- Job: the upright that holds a driven rear wheel between a lower arm and an upper link.
- Datum: on the axle line, 106 from the robot's centre; y outboard, w up, x fore and aft.
- Lower arm: 3 mm pin along x at y −2.0, w −15.3; fork open from x −9 to 9.
- Upper link: M3 shoulder screw along x at y −8.0, w 20.0; the link's eye lies in front, its near face at x −11.75.
- Axle: two 5 × 11 × 5 bearings between a shoulder at y 4.5 and a boss at y 16.7.
- A 12 mm drive joint turns on the axle line from y −9.5 to 3.
- Wheel: rim of 26.5 inside radius from y 3, dish at y 17.
- A 165 N knock at the tread, 62 below the axle, puts 385 N on the lower pin and 220 N on the link.
- 40 a year, both sides of the robot.

Round bearing seats matter most, so it prints with the axle upright and the seats are then bored, one from each end. The price is that layers lie square to the axle and a side knock pulls across them, PETG's weak way.

I answer that with depth. One web joins the hub and both bosses instead of separate ribs. It is 17.5 mm wide at the hub and 23 mm at the link. I estimate 12 MPa across the layers, against the 17 I allow, still to be tested.

A 2 mm lip parts the bearings, whose seats take 165 × 62 / 7 = 1,460 N each, also to be tested. The web stands back from the axle line inboard, so the drive joint turns freely.

Front and back are alike, and the 4 mm hole for the link's brass insert runs right through. The insert can therefore go in from either end, and the same print fits left and right.

The model, in FreeCAD:

```python
"""Rear carrier. The axle lies along y; it serves either side"""

import math
import FreeCAD as App
import Part
from FreeCAD import Vector

PLAY = 0.25  # end play between printed pieces that move
EDGE = 0.3  # lead-in chamfer
INSERT_D = 4
ARM_THICK = 8
OUTER_EAR = 6
OUTER_GRIP = 30
PIN_HOLE = 3.1
LINK_LENGTH = 58
EYE_WIDTH = 5
EYE_D = 8
SHOULDER = EYE_WIDTH + 2 * PLAY


def polar(origin, length, angle):
    return origin[0] + length * math.cos(math.radians(angle)), origin[1] + length * math.sin(math.radians(angle))


def suspension(**sizes):
    """One axle's sizes, with the pivots that follow from them as (y, w) on the right side."""
    axle = dict(sizes)
    axle["arm_end"] = polar(axle["arm_root"], axle["arm_length"], axle["arm_angle"])
    axle["link_end"] = polar(axle["link_root"], LINK_LENGTH, axle["link_angle"])
    axle["link_u"] = axle["link_seat"] + SHOULDER / 2
    axle["fork"] = (axle["fork_u"] - OUTER_GRIP / 2, axle["fork_u"] + OUTER_GRIP / 2)
    axle["boss"] = (axle["fork"][0] + OUTER_EAR + PLAY, axle["fork"][1] - OUTER_EAR - PLAY)
    return axle


REAR = suspension(arm_root=(30, -14), arm_length=74, arm_angle=-1, fork_u=0, link_root=(40, 22), link_angle=-2, link_seat=-17)
HUB_Y, HUB_D, HUB_END = 106, 16, 16.5
BEARING_D = 11
BEARING_WIDTH = 5
BEARING_LIP = 9.2
BEARING_SEAT = BEARING_D - 0.04  # tight in plastic; a lip and the axle locate each bearing both ways
HUB_BEARINGS, HUB_MOUTH = (4.5, HUB_END - BEARING_WIDTH), 4
X, Y = Vector(1, 0, 0), Vector(0, 1, 0)


def both_sides(half):
    return [*half, *[(-y, z) for y, z in reversed(half)]]


def prism(corners, axis, start, end):
    """Extrudes an outline of (y, z) or (x, z) between two stations of the third axis."""
    if axis == "x":
        points, direction = [Vector(start, a, b) for a, b in corners], X
    else:
        points, direction = [Vector(a, start, b) for a, b in corners], Y
    return Part.Face(Part.makePolygon(points + points[:1])).extrude(direction * (end - start))


def peg(diameter, start, direction, length):
    return Part.makeCylinder(diameter / 2, length, start, direction)


def hole(part, diameter, start, direction, depth):
    return part.cut(peg(diameter, start, direction, depth))


def lead_in(part, diameter, start, direction):
    return part.cut(Part.makeCone(diameter / 2 + EDGE, diameter / 2, EDGE, start, direction))


def seat(part, diameter, start, direction, depth):
    """A bore with a lead-in chamfer at its mouth."""
    part = hole(part, diameter, start, direction, depth)
    return lead_in(part, diameter, start, direction)


def pivot(part, diameter, start, direction, length):
    """A through bore with a lead-in at each end."""
    part = seat(part, diameter, start, direction, length)
    return lead_in(part, diameter, start + direction * length, -direction)


def hub_bores(part, direction, mouth):
    """Seats for the two wheel bearings, with a lip between them."""
    inner, outer = HUB_BEARINGS
    part = hole(part, BEARING_LIP, direction * mouth, direction, HUB_END - mouth)
    part = seat(part, BEARING_SEAT, direction * mouth, direction, inner + BEARING_WIDTH - mouth)
    return seat(part, BEARING_SEAT, direction * HUB_END, -direction, HUB_END - outer)


(pin_y, pin_w), (link_y, link_w) = [(y - HUB_Y, w) for y, w in (REAR["arm_end"], REAR["link_end"])]
mouth, lug, shoulder, (front, back) = HUB_MOUTH, -REAR["link_u"] - SHOULDER / 2, HUB_END - 3, REAR["boss"]

hub = peg(HUB_D, Vector(0, mouth, 0), Y, HUB_END - mouth)
pin_boss = peg(ARM_THICK, Vector(front, pin_y, pin_w), X, back - front)
link_boss = peg(EYE_D + 1, Vector(-lug, link_y, link_w), X, 2 * lug)
# One deep web joins hub and bosses, since a side knock pulls across its layers
inside = [(link_y - 1, link_w - 4), (-1, 12), (mouth, 7), (mouth, -7), (pin_y, pin_w + 6), (pin_y - 3, pin_w + 2)]
outside = [(pin_y - 3, pin_w - 2), (pin_y, pin_w - 5.5), (mouth, pin_w - 5.5), (shoulder, -11), (shoulder, 11), (0, link_w + 4), (link_y, link_w + 4)]
web = prism([*inside, *outside], "x", -lug, lug)
carrier = web.fuse([hub, pin_boss, link_boss]).removeSplitter()
carrier = carrier.common(prism(both_sides([(back, pin_w - 6), (back, HUB_D / 2), (lug, link_w - 6), (lug, link_w + 6)]), "y", link_y - EYE_D, HUB_END))
carrier = carrier.removeSplitter()
carrier = hub_bores(carrier, Y, mouth)
carrier = pivot(carrier, PIN_HOLE, Vector(front, pin_y, pin_w), X, back - front)
carrier = hole(carrier, INSERT_D, Vector(-lug, link_y, link_w), X, 2 * lug)

result = carrier.removeSplitter()
Part.show(result)
```
